- Connects motor, brake and gear input in a robot joint, and turns at 3,000 rpm round a Ø17 cable tube.
- Datum: the gear-side end, z = 0. The gear's input hub bolts on there with four M3 on a 29 mm circle. Its recess is Ø35.03.
- A seal 17 x 23 x 3 mm sits at that end, inside the shaft, against the tube.
- Front bearing, 35 mm bore: z = 3.6 to 8.6.
- Magnet rotor, 44 mm bore: z = 12.1 to 38.1.
- Rear bearing, 30 mm bore: z = 41.1 to 45.1.
- Brake disc and encoder hub, 30 mm bore, from z = 48. The disc's bore is 28 mm across two flats.
- A bearing 17 x 23 x 4 mm starts at z = 54.3 inside the shaft and steadies the tube. The shaft ends at z = 61.8.
- Peak torque 5.4 N m.
- 1,500 a year.

Torque is small, but eight parts need seats on one axis round a wide bore. I turn the shaft from tempered 42CrMo4 bar, grind the seats and mill the flats. Steel keeps the thin sections stiff.

The bore is Ø18, so the tube has 0.5 mm all round. Counterbores of Ø23 at the ends take the seal and the tube bearing. The bearing's is Ø23.03, because its outer ring is glued in.

The front and rear bearing seats are 0.01 mm over size, for a light press. Between them a Ø47 collar stops the rotor, which is bonded on a Ø43.95 seat. At 5.4 N m the glue carries about 0.07 MPa.

Beyond the rear bearing the shaft drops to Ø29.97, so that brake disc and encoder hub slide on. Two flats, 28 mm across, turn the disc and give the hub's set screws a flat to bear on. They leave 2.5 mm of wall over the inner bearing. The M3 threads at the gear end are 5 mm deep, with 1.5 mm of metal inside and outside them.

The part in CadQuery (millimetres):

```python
"""Large motor shaft."""

import cadquery as cq

FIT = 0.03  # clearance of pilots, off the shaft
BOND = 0.05  # glue gap of bonded seats
LIGHT_PRESS = 0.01  # of thin bearings on their seats
LEAD_IN = 0.4
GAP = 1  # between parts that turn past each other
PITCH = 0.5

cam_bolt_m, cam_bolt_count, cam_bolt_pcd = 3, 4, 29
rotor_bore, rotor_width = 44, 26
front_bore, rear_bore = 35, 30
shaft_bore, shaft_flats = 18, 28
seal_bore, seal_d, seal_width = 17, 23, 3
seal_d_in_shaft = seal_d
tail_d = 23

# Heights on the joint's axis
front, rotor, rear, tail, end = 8.6, 12.1, 41.1, 54.3, 61.8
flats = 47.6
over = LIGHT_PRESS
collar, seat = rotor_bore + 3, rotor_bore - BOND

corners = [
    (seal_d, 0),
    (front_bore + over, 0),
    (front_bore + over, front),
    (front_bore + 2.4, front),
    (front_bore + 2.4, front + GAP),
    (collar, front + GAP),
    (collar, rotor),
    (seat, rotor),
    (seat, rotor + rotor_width - LEAD_IN),
    (seat - 2 * LEAD_IN, rotor + rotor_width),
    (rear_bore + 2, rotor + rotor_width),
    (rear_bore + 2, rear),
    (rear_bore + over, rear),
    (rear_bore + over, flats - GAP),
    (rear_bore - FIT, flats - GAP / 2),
    (rear_bore - FIT, end),
    (tail_d + FIT, end),
    (tail_d + FIT, tail),
    (tail_d - 2, tail),
    (tail_d - 2, tail - GAP),
    (shaft_bore, tail - GAP),
    (shaft_bore, seal_width),
    (seal_d, seal_width),
]

shaft = (
    cq.Workplane("XZ")
    .polyline([(d / 2, z) for d, z in corners])
    .close()
    .revolve(360, (0, 0, 0), (0, 1, 0))
    .faces("<Z or >Z")
    .edges()
    .chamfer(0.3)
)

# Blind threads, drilled two pitches deeper
for d, depth in ((cam_bolt_m, 5), (cam_bolt_m - PITCH, 5 + 2 * PITCH)):
    shaft = shaft.cut(
        cq.Workplane("XY")
        .polarArray(cam_bolt_pcd / 2, 0, 360, cam_bolt_count)
        .circle(d / 2)
        .extrude(depth)
    )

# flats that drive the brake disc and the encoder hub
shaft = shaft.cut(
    cq.Workplane("XY", origin=(0, 0, flats))
    .pushPoints([(-(shaft_flats + 5) / 2, 0), ((shaft_flats + 5) / 2, 0)])
    .rect(5, rear_bore)
    .extrude(end - flats)
)

result = shaft
```
